When a door lever turns, a cam pulls this link, and the link pulls the bolt. Take x from the spindle at the 60 mm backset, negative toward the door's edge, and z from the case's middle. The case is 22 mm wide inside. Ahead of x = -27 you lie in a round tube of 20.4 mm bore, centred on z = 0. The floor is at z = -4, and a plate lies above z = 3.15.

The bolt's T-slot is 11.5 mm wide and runs from x = -57.6 to -54.3, followed by a 6.5 mm neck. The cam stands at x = 0 or 10, as the fitter chooses. Its hub is 14.3 mm; its 17.4 mm shoulder, at z = -2.65, needs support from you. Two ears, from z = -0.7 to 2.0, have hooks 10.5 mm ahead of its centre and 9.5 mm to each side. Either must draw you 12 mm, and swings out through the case's side, between the case's lip, which ends at z = -1, and the cover's lip, which starts at z = 2.25. A fixed 7.4 mm post stands at x = -19 or -9. A pinched bolt means 830 N on one ear. Greased; 200,000 a year.

This is a flat link with hard edges for the ears to pull on. I press it from 1.2 mm DC01, bend both long edges up as rails, and case harden and zinc plate it. It is 21.7 mm wide, so the case guides it with 0.15 mm a side.

Each rail is 3 mm high, which lets the ears swing out above it, and carries two teeth that rise to 7 mm. They start at x = -9.4 and 0.6, one pair for each place of the cam. A tooth is 4.2 mm long, so 830 N, 1.6 mm above the rail, bends it at about 380 MPa, which needs the hardened skin.

In front a T-head, 11 mm wide, hooks into the bolt. Behind, the plate forks round the cam's hub with a 14.8 mm gap that is long enough for 12.8 mm of travel. The tines run to x = 11, so the shoulder rests on them even when the cam stands at 10. A 7.6 mm slot clears the post.

The model, in FreeCAD:

```python
"""Retractor. A channel, forked round the cam; the lips of case and cover back its teeth at root and tip. Here z is 0 at the sheet's underside, which lies at z = -3.95 from the case's middle."""

import math
import FreeCAD as App
import Part
from FreeCAD import Vector

SHORT_BACKSET, BACKSET_STEP = 60, 10
POST_X = 19
DENT_Z = 22
BOLT_END = 8.2
CASE_T = 1
CASE_H = 24
BEND_R = 0.6
POST_HOLE_D = 7.6
TRAVEL = DENT_Z - CASE_T - BOLT_END  # until the bolt meets the case's lugs; the lever is stopped before that
PLAY, SLOT_PLAY = 0.15, 0.25  # in the case; in the bolt's T-slot and round the cam
RETRACTOR_T = 1.2
RETRACTOR_H = CASE_H - 2 * (CASE_T + PLAY)
RETRACTOR_EDGE = RETRACTOR_H / 2 - RETRACTOR_T - BEND_R
NECK_W, NECK_L, T_HEAD_W, T_HEAD_L = 6, 2.5, 11, 2.8
RAIL_FROM, RAIL_H = -26.5, 3  # the retractor's bent-up edges
TOOTH_X, TOOTH_W, TOOTH_H, TOOTH_R = -9.4, 4.2, 7, 0.3  # an ear draws the tooth's front edge
RETRACTOR_END = TOOTH_X + BACKSET_STEP + TOOTH_W
FORK_END = BACKSET_STEP + 1  # the fork runs on flat past the rails, and bears the cam's shoulder at the long backset too
CAM_HUB_D = 14.3


def tan(degrees):
    return math.tan(math.radians(degrees))


def mirrored(half):
    """The corners (x, y, radius) of a whole outline, from those on the +y side."""
    return half + [(x, -y, r) for x, y, r in reversed(half) if y]


def outline(corners):
    """A face from corners (x, y, radius)."""
    points = [Vector(x, y, 0) for x, y, _ in corners]
    arcs, ends = [], []
    for i, (_, _, r) in enumerate(corners):
        point = points[i]
        if not r:
            arcs.append(None)
            ends.append((point, point))
            continue
        back = (points[i - 1] - point).normalize()
        ahead = (points[(i + 1) % len(points)] - point).normalize()
        half = back.getAngle(ahead) / 2
        reach = r / math.tan(half)
        start, end = point + back * reach, point + ahead * reach
        middle = point + (back + ahead).normalize() * (r / math.sin(half) - r)
        arcs.append(Part.Arc(start, middle, end).toShape())
        ends.append((start, end))
    edges = []
    for i, arc in enumerate(arcs):
        if arc:
            edges.append(arc)
        edges.append(Part.LineSegment(ends[i][1], ends[(i + 1) % len(ends)][0]).toShape())
    return Part.Face(Part.Wire(edges))


def flange(t, r, height):
    """Section of a flange that leaves a sheet's edge at the origin toward +x and bends up to a height."""
    lap = 1  # into the sheet
    return outline([(-lap, 0, 0), (r + t, 0, r + t - 0.01), (r + t, height, 0), (r, height, 0), (r, t, r), (-lap, t, 0)])


def retractor_front():
    """Corners of the T-head and tongue."""
    neck = BOLT_END - SHORT_BACKSET - NECK_L
    return [(neck - T_HEAD_L, T_HEAD_W / 2, 0.6), (neck, T_HEAD_W / 2, 0.6), (neck, NECK_W / 2, 0), (neck + 4, NECK_W / 2, 2), (neck + 17, RETRACTOR_EDGE, 2)]


def retractor_fork():
    """Corners of a tine's end, and of the gap in which the cam's hub stands."""
    half = CAM_HUB_D / 2 + SLOT_PLAY
    corner = half * tan(22.5)
    return [(FORK_END, RETRACTOR_EDGE, 0.6), (FORK_END, half, 0.6), (-TRAVEL - corner, half, 4), (-TRAVEL - half, corner, 0)]


def teeth(low, high):
    """Corners of a rail's upper edge, with a tooth for either backset."""
    back, second = TOOTH_X + TOOTH_W, TOOTH_X + BACKSET_STEP
    corners = [(TOOTH_X, low), (TOOTH_X, high), (back, high), (back, low), (second, low), (second, high), (RETRACTOR_END, high)]
    return [(RAIL_FROM, low, 0), *[(x, z, TOOTH_R) for x, z in corners]]


def both_sides(shape):
    """A shape and its mirror image across the XZ plane."""
    return [shape, shape.mirror(Vector(0, 0, 0), Vector(0, 1, 0))]


def flanges(t, start, end, edge, height):
    """A flange on both long edges of a sheet that lies on z = 0."""
    section = flange(t, BEND_R, height)
    section.Placement = App.Placement(Vector(start, edge, 0), App.Rotation(Vector(1, 1, 1), 120))  # x to y, y to z
    return both_sides(section.extrude(Vector(end - start, 0, 0)))


bent = RETRACTOR_T + BEND_R
sheet = outline(mirrored(retractor_front() + retractor_fork())).extrude(Vector(0, 0, RETRACTOR_T))

slot_end = -(POST_X + TRAVEL)
slot = Part.makeCylinder(POST_HOLE_D / 2, RETRACTOR_T, Vector(slot_end, 0, 0)).fuse(
    Part.makeBox(-slot_end, POST_HOLE_D, RETRACTOR_T, Vector(slot_end, -POST_HOLE_D / 2, 0))
)

rail = outline(teeth(RAIL_H, TOOTH_H) + [(RETRACTOR_END, bent, 0), (RAIL_FROM, bent, 0)])
rail = rail.rotated(Vector(0, 0, 0), Vector(1, 0, 0), 90).translated(Vector(0, -RETRACTOR_H / 2, 0))
rails = both_sides(rail.extrude(Vector(0, RETRACTOR_T, 0)))

result = (
    sheet.cut(slot)
    .multiFuse(flanges(RETRACTOR_T, RAIL_FROM, RETRACTOR_END, RETRACTOR_EDGE, RAIL_H) + rails)
    .removeSplitter()
)
Part.show(result)
```
